Ten pivots in a wooden claw kit each join two flat pieces, and pupils fit them by hand. One piece turns on the pin in a 2.5 mm hole. The other holds it in a hole of 2.2 ±0.075 mm, and a push-on plastic ring 3.5 mm long, with a bore of 2.2 ±0.035 mm, sits behind. Each piece is nominally 3 mm thick, but sheets vary from 2.75 to 3.25 mm. The turning piece needs about 0.15 mm of end play regardless. At some pivots only 1.1 mm is free above the turning piece. The side load reaches 63 N, and water may drip on the joint. At 20,000 kits, that makes 200,000 pins a year.

Since the sheet's thickness varies, a shoulder would set the wrong play on most sheets. The shank is therefore plain, and the pin goes in only as far as the assembler wants, for instance against a slip of card.

It is cold-headed from C10C wire and zinc-plated against drips. At 200,000 a year the heading dies pay, and the process wastes hardly any steel.

The shank is 2.3 mm, held to 2.29 to 2.33 mm at the tail as plated. The largest tight hole is 2.275 mm, so every pin still grips. With 63 N acting 1.65 mm from the tight piece, it bends at 104 / 1.19 = 87 MPa, which is low for steel.

The head is 5.5 mm wide and 1 mm high, to fit the 1.1 mm gap. Three grooves, 0.1 mm deep, are rolled where the ring sits, and its bore settles into them. A 0.3 mm chamfer leads the tail into the tight hole.

The part in CadQuery (millimetres):

```python
"""Pin."""

import cadquery as cq

PLY = 3
END_PLAY = 0.15  # of the running ply; a slip of card lies between the plies until the ring is home
JOURNAL_L = PLY + END_PLAY
TAIL_D = 2.3
TAIL_L = 10
PIN_HEAD_D = 5.5
PIN_HEAD_H = 1
PIN_HEAD_R = 0.5
PIN_NECK_R = 0.1
PIN_LEAD = 0.3
GROOVES = 3  # rolled into the tail; the ring's bore settles into them
GROOVE_D = TAIL_D - 0.2
GROOVE_W = 0.4
GROOVE_PITCH = 0.9
RING_H = 3.5
GROOVE_DEPTHS = [PLY + RING_H / 2 + GROOVE_PITCH * (i - (GROOVES - 1) / 2) for i in range(GROOVES)]  # from the tight ply's near face
journal_l = JOURNAL_L

tail, head, top = TAIL_D / 2, PIN_HEAD_D / 2, journal_l + PIN_HEAD_H
pin = (
    cq.Workplane("XZ")
    .moveTo(0, -TAIL_L)
    .lineTo(tail - PIN_LEAD, -TAIL_L)
    .lineTo(tail, -TAIL_L + PIN_LEAD)
    .lineTo(tail, journal_l - PIN_NECK_R)
    .tangentArcPoint((PIN_NECK_R, PIN_NECK_R))
    .lineTo(head, journal_l)
    .lineTo(head, top - PIN_HEAD_R)
    .tangentArcPoint((-PIN_HEAD_R, PIN_HEAD_R))
    .lineTo(0, top)
    .close()
    .revolve(360, (0, 0), (0, 1))
)
for depth in GROOVE_DEPTHS:
    groove = (
        cq.Workplane("XY", origin=(0, 0, -depth - GROOVE_W / 2))
        .circle(head)
        .circle(GROOVE_D / 2)
        .extrude(GROOVE_W)
    )
    pin = pin.cut(groove)

result = pin
```
